- The upright bearing at each end of a trolley's front axle, in which a steered wheel swivels.
- Datum: the swivel axis, at mid-height of the axle beam.
- Axle beam: rectangular tube, 40 mm wide and 60 mm high, whose end can be cut to fit round this part.
- Two flanged bronze bushes, one from each end: 26 mm outside, 20 mm long, flange 32 × 3 mm. They carry a 20 mm pin.
- A forked knuckle spans the part from above and below, and its height can follow. Its back plate passes 32 mm from the axis.
- The wheel stands 75 mm outboard of the axis and carries 2 kN, doubled in a rut. Slow swivelling, mud and water.
- 400 a year.

A wheel beside its pivot tries to tip the pin: 4 kN × 75 mm = 300 N·m. The two bushes hold that as a pair of forces, so their spacing matters more than the wall.

I make the boss 70 mm long, which puts the bushes' middles 56 mm apart, since their flanges stand outside. Each then carries 5.4 kN, or 13 MPa on its 20 × 20 mm, which sintered bronze stands at this slow movement. The length also leaves 5 mm above and below the 60 mm beam for the weld.

The boss is turned from S355 bar, 40 mm outside, as wide as the beam, so the beam's end is coped round it. With a 26 mm bore the wall is 7 mm. The knuckle's back plate still clears it by 12 mm. The bore is turned 0.3 mm under size and reamed to 26 H7 once the boss is welded to the beam, since the weld pulls it out of round. It is then masked from paint, since the bushes are pressed in after coating.

The model, in CadQuery:

```python
"""Kingpin boss. Z is the swivel axis and starts at the boss's lower end; the brief's datum lies at z = 35."""

import cadquery as cq

LEAD_IN = 0.5
BOSS_D = 40
KINGPIN_BOSS = 70
BRONZE = (20, 26, 20, 32, 3)  # flanged bush: bore, outside, length, flange, its thickness

d = BOSS_D
bore = BRONZE[1]
length = KINGPIN_BOSS

result = (
    cq.Workplane("XY")
    .circle(d / 2)
    .circle(bore / 2)
    .extrude(length)
    .faces("<Z or >Z")
    .edges()
    .chamfer(LEAD_IN)
)
```
